To tell two switches where a sliding plate stands, a small post carries a 3×3 mm magnet past them, 7.3 mm to one side; one post per unit, 800 a year. From the floor of its seat in the plate, which is 6 H7 and 6.5 mm deep, the magnet's middle belongs at 23 mm, and an M3 screw comes up through the floor by 5.8 mm. The post moves 8 mm in a 7 mm blind hole that allows it 25.5 mm of length, and it carries no load but its own inertia.

Steel would draw the magnet's field away from the switches, so the post is aluminium, turned at both ends on a cut length of 6.5 mm drawn bar. That diameter leaves 0.25 mm a side in the 7 mm hole.

The magnet sits in a 3.1 mm seat, 3 mm deep, in the top. With the post 24.5 mm long its middle comes to 23 mm, and 1 mm stays free above at full travel.

The foot is 5.98 mm, a slip fit. It is 7.5 mm long in a 6.5 mm seat, so its end meets the floor and the shoulder stays clear, and the height depends on one contact only. The M3 thread is 7 mm deep for the 5.8 mm of screw.

The part in CadQuery (millimetres):

```python
"""Magnet post."""

import cadquery as cq

PLATE_H = 12
STROKE = 8  # also the gap at rest; it is open and can pinch, so the unit works inside the cell's guard
HOUSING_H = 25
SEAM = 0.2  # chamfer at the mouths of the thread and the magnet's seat
LEAD_IN = 0.3  # chamfer on the post's top outer edge
HOUSING_Z = PLATE_H + STROKE
TAPER_L = 1  # the taper by which the foot finds its seat
TAPER_DROP = 0.25  # a side
POST_D = 6.5
POST_SEAT_D = 6  # H7
POST_SEAT = 6.5
POST_FOOT_D = POST_SEAT_D - 0.02  # a slip fit; the screw draws the foot's end onto the seat's floor
POST_FOOT_L = POST_SEAT + 1
POST_THREAD = 3
POST_TAP_DEPTH = 7
POST_DRILL_DEPTH = 9
MAGNET_H = 3
MAGNET_SEAT_D = 3.1
MAGNET_Z = HOUSING_Z + (HOUSING_H - STROKE) / 2  # its middle, when extended
POST_L = MAGNET_Z + MAGNET_H / 2 - (PLATE_H - POST_SEAT)
PITCH = {2: 0.4, 3: 0.5, 5: 0.8, 6: 1}  # ISO metric coarse


def seat(part, face, d, depth, lead_in):
    """A flat-bottomed hole with a chamfered mouth, in the middle of the selected face."""
    part = part.faces(face).workplane().hole(d, depth)
    return part.faces(face).edges(cq.selectors.RadiusNthSelector(0)).chamfer(lead_in)


def tapped(part, face, d, depth, drill_depth):
    """A blind metric thread and its core hole, in the middle of the selected face."""
    part = seat(part, face, d, depth, SEAM)
    return part.faces(face).workplane().hole(d - PITCH[d], drill_depth)


def foot(d, length):
    """The tapered end by which the post stands in the plate."""
    return (
        cq.Workplane("XZ")
        .polyline([(0, 0), (d / 2 - TAPER_DROP, 0), (d / 2, TAPER_L), (d / 2, length), (0, length)])
        .close()
        .revolve(360, (0, 0), (0, 1))
    )


post = (
    foot(POST_FOOT_D, POST_FOOT_L)
    .faces(">Z")
    .workplane()
    .circle(POST_D / 2)
    .extrude(POST_L - POST_FOOT_L)
    .faces(">Z")
    .edges()
    .chamfer(LEAD_IN)
)
post = tapped(post, "<Z", POST_THREAD, POST_TAP_DEPTH, POST_DRILL_DEPTH)
post = seat(post, ">Z", MAGNET_SEAT_D, MAGNET_H, SEAM)

result = post
```
